- Drives a robot's vertical bar up and down, directly from a motor's shaft.
- Datum: the motor's face.
- Shaft: 8 mm across, 26 mm long, with a flat 0.5 mm deep that starts 4 mm from the datum.
- A plate round the shaft ends 4 mm from the datum.
- The stainless bar has rack teeth of module 1 and 20°, 12 mm wide, from 17 to 29 mm from the datum. Their pitch line is 10 mm from the shaft's axis, and their gaps are cut 0.075 mm wider than nominal. Total backlash should be 0.15 mm.
- Force at the teeth: 40 N held constantly, 78 N at peak.
- 15,000 strokes a year each way, over open water samples, so without grease. The bar is the costly part and should outlast this one.
- 40 a year.

A pitch line 10 mm away at module 1 means 20 teeth. I hob them in brass, which runs dry on stainless and wears before the bar does.

The teeth are 12 mm wide, as wide as the rack. The peak load gives 78 / (12 × 1 × 0.32) = 20 MPa at their root, far below what brass stands. They are 0.075 mm thinner than nominal, which with the rack's wide gaps makes the 0.15 mm of backlash.

A hub 16 mm across and 11 mm long fills the space toward the motor and stays 2 mm off the plate. An M3 set screw at its middle bears on the shaft's flat, so the torque of 0.78 N m doesn't depend on friction alone.

The bore is reamed to 8.02 mm in the same chucking as the turned blank, and the blank is hobbed on an arbor through that bore, so the teeth run true to the shaft. The shaft supports the hub and 9 mm of the teeth.

The part in build123d (millimetres):

```python
"""Pinion. The origin is on the shaft's axis where the teeth begin, 17 mm from the motor's face; z points away from the motor."""

import math
from build123d import *

UP = (0, 0, 1)
RIGHT = (1, 0, 0)
BAR_W = 12
MODULE, PINION_TEETH, PRESSURE_ANGLE, BACKLASH, PINION_HUB_D, PINION_HUB_L, PINION_BORE = 1, 20, 20, 0.15, 16, 11, 8.02


def facing(way, point, across=None):
    """A place at point whose z axis looks that way."""
    return Plane(point, x_dir=across, z_dir=way).location


BOTTOM, TOP = (Align.CENTER, Align.CENTER, Align.MIN), (Align.CENTER, Align.CENTER, Align.MAX)


def bore(d, depth, align=TOP):
    Cylinder(d / 2, depth, align=align, mode=Mode.SUBTRACT)


pitch_r, angle = MODULE * PINION_TEETH / 2, math.radians(PRESSURE_ANGLE)
base_r, root_r, tip_r = pitch_r * math.cos(angle), pitch_r - 1.25 * MODULE, pitch_r + MODULE

def flank(r):
    lean = math.acos(base_r / max(r, base_r))
    turn = (math.pi * MODULE - BACKLASH) / 4 / pitch_r + math.tan(angle) - angle - math.tan(lean) + lean
    return r * math.cos(turn), r * math.sin(turn)

with BuildSketch() as tooth:
    with BuildLine():
        side = [flank(r) for r in (root_r - 0.2, base_r, pitch_r, tip_r)]
        Line(*side[:2])
        ThreePointArc(*side[1:])
        mirror(about=Plane.XZ)
        Line(side[0], (side[0][0], -side[0][1]))
        ThreePointArc(side[-1], (tip_r, 0), (side[-1][0], -side[-1][1]))
    make_face()
with BuildPart() as part:
    with BuildSketch():
        Circle(root_r)
        with PolarLocations(0, PINION_TEETH):
            add(tooth.sketch)
    extrude(amount=BAR_W, dir=UP)
    Cylinder(PINION_HUB_D / 2, PINION_HUB_L, align=TOP)
    Hole(PINION_BORE / 2)
    with Locations(facing(RIGHT, (0, 0, -PINION_HUB_L / 2))):
        bore(3, PINION_HUB_D, BOTTOM)

result = part.part
```
